19,000 of these a year: the fixed half of a signal connection on a robot's gripper. A spring probe comes down on it at every gripper change, half a million times in all, and passes 3 A at up to 125 V.

It goes from above into a plastic block, through a 3 mm hole in a wall 8 mm thick. The hole has a seat at the top, 4.6 mm across and 1 mm deep. Neighbours stand 6.45 mm away, centre to centre. The probed face may stand up to 0.5 mm above the block. Underneath there is 25 mm of free height, where one AWG22 wire is soldered on before the part goes in; the space is then filled with potting. Nothing may shift under the probe or when the wire is pulled.

At this number the part should drop off a bar lathe, so it is free-cutting brass C360, round all over. The head is plated with nickel and then rhodium, which is hard enough for repeated probing and doesn't tarnish.

The head is 4.5 mm across and stands 0.3 mm proud, so the probe meets metal before plastic. Its underside rests on the seat and takes the probe's push. The shank is 3.05 mm in a 3 mm hole, a light press over 6.5 mm, with a 0.5 mm lead.

Below the wall the tail is 2.8 mm, thin enough to pass through the hole first. A waist of 2 mm diameter, 1.5 mm long, lets the potting key in and resist a pull on the wire. The tail ends 14 mm down, where the stripped wire needs a cup, 1.2 mm wide and 3 mm deep. As drawn it has none: the model's hole starts at the tail's end and runs down, away from the metal, so the tail is solid. The hole must start 3 mm higher, at `CUP_DEPTH - TAIL_END`, before any contacts are turned.

The model, in build123d:

```python
"""Contact."""

from build123d import *

BLOCK_GRIP = 0.05
BLOCK_ROOF = 8
CONTACT_HEAD_D, CONTACT_PROUD, CONTACT_EDGE = 4.5, 0.3, 0.15
CONTACT_SUNK = 1
CONTACT_HOLE = 3
CONTACT_LEAD = 0.5
TAIL_D, TAIL_END, CUP_D, CUP_DEPTH = 2.8, 14, 1.2, 3
WAIST_D, WAIST_START, WAIST_END = 2, 9, 10.5  # the potting keys into it

head, shank, waist, tail = CONTACT_HEAD_D / 2, (CONTACT_HOLE + BLOCK_GRIP) / 2, WAIST_D / 2, TAIL_D / 2
with BuildPart() as contact:
    with BuildSketch(Plane.XZ):
        Polygon((0, CONTACT_PROUD), (0, -TAIL_END), (tail, -TAIL_END), (tail, -WAIST_END), (waist, -WAIST_END),
                (waist, -WAIST_START), (tail, -WAIST_START), (tail, -BLOCK_ROOF), (shank, CONTACT_LEAD - BLOCK_ROOF),
                (shank, -CONTACT_SUNK), (head, -CONTACT_SUNK), (head, CONTACT_PROUD), align=None)
    revolve(axis=Axis.Z)
    chamfer(contact.edges().filter_by(GeomType.CIRCLE).sort_by(Axis.Z)[-1], CONTACT_EDGE)
    with Locations((0, 0, -TAIL_END)):
        Hole(CUP_D / 2, CUP_DEPTH)

result = contact.part
```
